This block steers the oil of two jaw cylinders. While the jaws close freely it must send the rod-side oil across to the closing side; under load it must let that oil return.

Datum: centre of the mounting face, x right, y rear, z up.
- Inlet pipes, 38 mm ends, enter from both sides at y = -43, z = 45; their shoulders stand at x = ±73. Closing oil comes from the left.
- Outlets in the mounting face: closing 28 mm at (-45.5, -47), opening 24 mm at (-45.5, 47).
- The part below has M10 threads at x = ±63, y = 0 and ±89, and 12 mm dowels at (0, ±80), standing 12 mm proud.
- A motor begins at y = 128. A roof is 119 mm up at y = -100.

Supply is 250 L/min at up to 38 MPa. One pipe alone can push sideways with 43 kN. Sixty a year.

I mill the block from C45, 145 × 200 × 100 mm, and put the logic into bought screw-in cartridges, so the block is only drillings and cavities. Two M33 cavities enter from the front at x = ±34, a counterbalance valve on the right and a check on the left. At z = 45 each meets its 25 mm inlet. A cross gallery at y = 47 joins the two noses, and through it rod-side oil reaches the closing side. The cavities step down from 31 to 28 and 25 mm, with 20 degree cones that lead the seals in.

The pipes' 43 kN acts at y = -43, so the front dowel takes about 33 kN of it: 230 MPa on its 12 mm of hole. The front hole is round. The rear one is a slot, 12.05 mm wide and 16 mm long, pointing at the front one, so the dowels' distance may scatter while both still hold sideways. Pilot lines of small bore are drilled from outside and plugged.

The model, in build123d:

```python
"""Valve block."""

from itertools import groupby, pairwise
from math import radians, tan
from typing import NamedTuple
from build123d import *

LEAD_IN = 1
PORT_Z = 80
INLET_Y = -43
ISO_6149 = {16: (17.8, 2.4, 13, 13.8, 12.5), 27: (29.4, 3.1, 19, 24, 18.5), 33: (35.4, 3.1, 19, 30, 18.5)}  # a port's mouth, cone and thread; its stud's neck and length
SEAT_ANGLE = 15
LAND_ANGLE = 20
PIPE_END = 38
PIPE_END_L = 12
PIPE_BORE = 25
VALVE = (145, 200, 100)
JOINT_FLANGE_T = 35
GALLERY_Z = PORT_Z - JOINT_FLANGE_T
CARTRIDGE_X, OUTLET_X, OUTLET_Y, NOSE_D = 34, 45.5, 47, 22
OUTLET_DS = (28, 24)
PILOT_Y, PILOT_STEP, BLEED_Y, BLEED_Z = -76, 7, -7, 80
VALVE_SCREWS = [(x, y) for x in (63, -63) for y in (89, 0, -89)]
VALVE_DOWELS, VALVE_DOWEL_D, VALVE_DOWEL_L = [(0, 80), (0, -80)], 12, 24  # they take a pipe's 43 kN of side thrust
DOWEL_SLOT = (VALVE_DOWEL_D + 0.05, VALVE_DOWEL_D + 4)  # width and length; it points at the other dowel, so their distance may scatter
FOOT = (Align.CENTER, Align.CENTER, Align.MIN)
UP, DOWN = (0, 0, 1), (0, 0, -1)
COARSE = {8: 1.25, 10: 1.5, 12: 1.75, 16: 2}


class Drilling(NamedTuple):
    at: tuple
    along: tuple
    d: float  # of a tapped hole, the thread's major diameter
    depth: float
    thread: float = 0  # depth of the thread
    pitch: float = 0
    reamed: bool = False
    flat: bool = False  # its floor is a seat
    sink: float = 0  # diameter of the countersink
    pointed: bool = False  # the drill's point breaks into another passage

    @property
    def core(self):
        """The drill's diameter, in steps of 0.05."""
        return round((self.d - self.pitch) * 20) / 20


def tapped(at, along, d, thread, depth=None, pitch=None):
    pitch = pitch or COARSE[d]
    return Drilling(at, along, d, depth or thread + 3 * pitch, thread, pitch)


def bored(at, along, d, depth):
    return Drilling(at, along, d, depth, reamed=True)


def drill(holes):
    """Cuts the holes in the piece that is being built."""
    for _, alike in groupby(holes, lambda hole: hole[2:]):
        hole, *others = alike
        with Locations(*[Plane(h.at, z_dir=h.along) for h in (hole, *others)]):
            Cylinder(hole.core / 2, hole.depth, align=FOOT, mode=Mode.SUBTRACT)
            if hole.thread:
                Cylinder(hole.d / 2, hole.thread, align=FOOT, mode=Mode.SUBTRACT)
            if hole.sink:
                Cone(hole.sink / 2, 0, hole.sink / 2, align=FOOT, mode=Mode.SUBTRACT)
            if hole.pointed:
                with Locations((0, 0, hole.depth)):
                    Cone(hole.core / 2, 0, 0.3 * hole.core, align=FOOT, mode=Mode.SUBTRACT)


class Funnel(NamedTuple):
    """Cones in a hole: the seat of an O-ring, or the lead-in to a seal's land."""

    at: tuple
    along: tuple
    steps: tuple  # diameters and depths, from the mouth inward


def port(at, along, d, depth, pitch=2):
    """The thread of an ISO 6149-1 port."""
    return tapped(at, along, d, ISO_6149[d][2], depth, pitch)


def port_seat(hole):
    """The cone in which the O-ring of the port's stud lies."""
    mouth, depth = ISO_6149[hole.d][:2]
    throat = mouth - 2 * depth * tan(radians(SEAT_ANGLE))
    return Funnel(hole.at, hole.along, ((mouth, 0), (throat, depth), (hole.d, depth + (throat - hole.d) / 2)))


def sink(funnels):
    """Cuts the cones in the piece that is being built."""
    for funnel in funnels:
        for (wide, start), (narrow, end) in pairwise(funnel.steps):
            with Locations(Plane(funnel.at, z_dir=funnel.along).offset(start)):
                Cone(wide / 2, narrow / 2, end - start, align=FOOT, mode=Mode.SUBTRACT)


VALVE_X, VALVE_Y = VALVE[0] / 2, VALVE[1] / 2
OUTLETS = [(-OUTLET_X, -OUTLET_Y), (-OUTLET_X, OUTLET_Y)]
CAVITY = [(31, 28), (28, 72), (25, 88)]  # diameters and depths of a cartridge's pilot chamber and its two lands
OUTLET_SEAT = (35, 2)
GALLERY_PLUG = tapped((VALVE_X, OUTLET_Y, GALLERY_Z), (-1, 0, 0), 27, 15.5, VALVE_X + OUTLET_X + OUTLET_DS[1] / 2 + 1, 2)
CARTRIDGE_PORTS = [port((x, -VALVE_Y, GALLERY_Z), (0, 1, 0), 33, CAVITY[0][1])._replace(flat=True) for x in (CARTRIDGE_X, -CARTRIDGE_X)]
THROTTLE_CAVITY = port((CARTRIDGE_X, INLET_Y, VALVE[2]), DOWN, 16, 28, 1.5)._replace(flat=True)
VALVE_FUNNELS = [
    *map(port_seat, (*CARTRIDGE_PORTS, THROTTLE_CAVITY)),
    *[Funnel(mouth.at, mouth.along, ((wide, depth), (land, depth + (wide - land) / 2 / tan(radians(LAND_ANGLE)))))
      for mouth in CARTRIDGE_PORTS for (wide, depth), (land, _) in pairwise(CAVITY)],
]
VALVE_HOLES = [
    *[hole for mouth in CARTRIDGE_PORTS for hole in (
        Drilling(mouth.at, mouth.along, NOSE_D, VALVE_Y + OUTLET_Y),
        *[Drilling(mouth.at, mouth.along, d, depth, reamed=True, flat=True) for d, depth in CAVITY[1:]], mouth)],
    *[hole for way in (1, -1) for hole in (
        Drilling((way * VALVE_X, INLET_Y, GALLERY_Z), (-way, 0, 0), PIPE_BORE, VALVE_X - CARTRIDGE_X),
        Drilling((way * VALVE_X, INLET_Y, GALLERY_Z), (-way, 0, 0), PIPE_END, PIPE_END_L, reamed=True, flat=True, sink=PIPE_END + 2 * LEAD_IN))],
    GALLERY_PLUG,
    *[Drilling((*p, 0), UP, d, GALLERY_Z) for p, d in zip(OUTLETS, OUTLET_DS)],
    *[Drilling((*p, 0), UP, *OUTLET_SEAT, flat=True) for p in OUTLETS],
    Drilling((CARTRIDGE_X, INLET_Y, VALVE[2]), DOWN, 8, VALVE[2] - GALLERY_Z),
    THROTTLE_CAVITY,
    *[Drilling((*p, VALVE[2]), DOWN, 11, VALVE[2]) for p in VALVE_SCREWS],
]
VALVE_DOWEL_HOLE = bored((*VALVE_DOWELS[1], 0), UP, VALVE_DOWEL_D, VALVE_DOWEL_L / 2 + 2)
PILOT_PLUGS = [  # pilot lines, each from one inlet to the other side's cartridge, and the bleed through the throttle check
    *[tapped((0, -VALVE_Y, GALLERY_Z + way * PILOT_STEP), (0, 1, 0), 8, 10, VALVE_Y + INLET_Y + 4, 1) for way in (1, -1)],
    *[tapped((way * VALVE_X, PILOT_Y, GALLERY_Z + way * PILOT_STEP), (-way, 0, 0), 8, 10, VALVE_X, 1) for way in (1, -1)],
    tapped((CARTRIDGE_X, -VALVE_Y, BLEED_Z), (0, 1, 0), 8, 10, VALVE_Y + BLEED_Y, 1),
    tapped((CARTRIDGE_X, BLEED_Y, VALVE[2]), DOWN, 8, 10, VALVE[2] - GALLERY_Z, 1),
]
PILOT_LINKS = [Drilling((-way * VALVE_X, INLET_Y, GALLERY_Z + way * PILOT_STEP), (way, 0, 0), 6, VALVE_X + 1) for way in (1, -1)]


def dowel_slot():
    with BuildSketch() as sketch, Locations(VALVE_DOWELS[0]):
        SlotOverall(*DOWEL_SLOT[::-1], rotation=90)
    return sketch.sketch


with BuildPart() as block:
    Box(*VALVE, align=FOOT)
    drill([*VALVE_HOLES, *PILOT_PLUGS, *PILOT_LINKS, VALVE_DOWEL_HOLE])
    sink(VALVE_FUNNELS)
    extrude(dowel_slot(), VALVE_DOWEL_HOLE.depth, mode=Mode.SUBTRACT)

result = block.part
```
